An upright arm on a lifter's yoke stops the tilting channel at both ends and holds it upright by a sprung 12 mm rod. From the tilt pin, the yoke's lug has M8 holes 58 mm back and 73 mm up, and 44 mm back and 43 mm up. The channel's 3 mm wall lies 7 to 10 mm outboard of the lug's face, and latch plates begin at 12.5 mm. The wall's edge is 33 mm above the pin when flat and 33 mm behind it when upright. The rod then rests 79 mm back and 272 mm up, and lifts off on a 73 mm radius about a point 6 mm back and 270 mm up. It must snap in by itself, and pulls forward with 370 N. Dry use, 600 a year.

One flat plate can do all three jobs by its outline, so I laser-cut it from mild steel. At 10 mm it covers the channel's wall and clears the latch plates by 2.5 mm.

The foot stands 33 mm above the pin and rests on the wall when flat. The front edge is 33 mm behind the pin at the top, but 1.5 mm further back at the foot, so the channel stops beside the latch and the rod always gets past.

The arm is 38 mm wide, which leaves the rod 2 mm to drop in. It ends 283 mm up, with a bevel that lifts the rod over the tip. From the rod's seat upward the back curves forward on a 67 mm radius, the rod's swing less its own radius, so freeing it does not lift the load.

At the upper screw, 370 N x 199 mm = 74 N m gives about 42 MPa. That screw is countersunk; the lower hole is plain.

The part in build123d (millimetres):

```python
"""Far latch arm.

The origin is the back corner of the foot, before rounding, on the outer face: 71 mm behind the tilt pin and 33 mm above it.
x points forward, y up and z toward the lug. The constants have the tilt pin at (0, 46); LATCH and ROD are places with the channel flat.
"""

import math
from build123d import *

def tan(degrees):
    return math.tan(math.radians(degrees))


Z = Vector(0, 0, 1)
SINK = {3: 6.8, 5: 12.2, 8: 18}  # countersinks
PAD_H = 28
CH_H = 51
WALL_Z = PAD_H + CH_H
TILT = (0, 46)
ARM_T, ARM_W, ARM_TOP_Z, ARM_TIP_W, ARM_BEVEL = 10, 38, 329, 12, 20
ARM_FRONT = TILT[0] - (WALL_Z - TILT[1])  # upright, the top of this edge lies on the channel's wall
ARM_RELIEF = 1.5  # at its foot the edge stands back, so that the channel stops beside the latch and the rod always drops in
ARM_BACK = ARM_FRONT - ARM_W
ARM_SCREWS, ARM_HOLE_D = [(-58, 119), (-44, 89)], 8.4
LATCH = (270, 52)
ROD_D = 12
ROD_OVER_CENTRE, ROD_GAP = 2, 2  # the load draws the latch shut; upright, the rod drops in this far behind the arms
ROD = (LATCH[0] + ROD_OVER_CENTRE, TILT[1] + TILT[0] - ARM_BACK + ROD_D / 2 + ROD_GAP)
ARM_CURVE_R, ARM_CURVE_ANGLE = ROD[1] - LATCH[1] - ROD_D / 2, 7  # above the rod's seat, each arm's back follows the rod's swing


def outline(corners, origin=(0, 0)):
    """A closed sketch through corners (x, y) or (x, y, radius), measured from origin."""
    points = [Vector(c[0] - origin[0], c[1] - origin[1]) for c in corners]
    with BuildSketch() as sketch:
        with BuildLine():
            Polyline(*points, close=True)
        make_face()
        for point, corner in zip(points, corners):
            if len(corner) > 2:
                fillet(sketch.vertices().sort_by_distance(point)[0], corner[2])
    face = sketch.sketch.face()
    return face if face.normal_at().Z > 0 else -face


def boss(points, along, d, length, mode=Mode.ADD):
    """A round boss from each point."""
    with Locations(*[Plane(p, z_dir=along) for p in points]):
        Cylinder(d / 2, length, align=(Align.CENTER, Align.CENTER, Align.MIN), mode=mode)


def bore(points, along, d, depth):
    boss(points, along, d, depth, Mode.SUBTRACT)


def sink(points, along, d, head):
    """A 90 degree countersink to the diameter head, at a hole of diameter d."""
    with Locations(*[Plane(p, z_dir=along) for p in points]):
        Cone(head / 2, d / 2, (head - d) / 2, align=(Align.CENTER, Align.CENTER, Align.MIN), mode=Mode.SUBTRACT)


def on(places, z, origin=(0, 0)):
    """Places in a plate's plane, as points at height z."""
    return [(p[0] - origin[0], p[1] - origin[1], z) for p in places]


ARM_ORIGIN = (ARM_BACK, WALL_Z)
outside = 0

knee = TILT[1] + ROD[0] - TILT[0] + ARM_CURVE_R * tan(ARM_CURVE_ANGLE / 2)
corners = [(ARM_BACK, WALL_Z, 5), (ARM_FRONT - ARM_RELIEF, WALL_Z, 5), (ARM_FRONT, ARM_TOP_Z - ARM_BEVEL, 5), (ARM_BACK + ARM_TIP_W, ARM_TOP_Z, 5),
           (ARM_BACK + (ARM_TOP_Z - knee) * tan(ARM_CURVE_ANGLE), ARM_TOP_Z, 2), (ARM_BACK, knee, ARM_CURVE_R)]
with BuildPart() as part:
    extrude(outline(corners, ARM_ORIGIN), ARM_T)
    bore(on(ARM_SCREWS, 0, ARM_ORIGIN), Z, ARM_HOLE_D, ARM_T)
    sink(on(ARM_SCREWS[:1], outside, ARM_ORIGIN), -Z if outside else Z, ARM_HOLE_D, SINK[8])

result = part.part
```
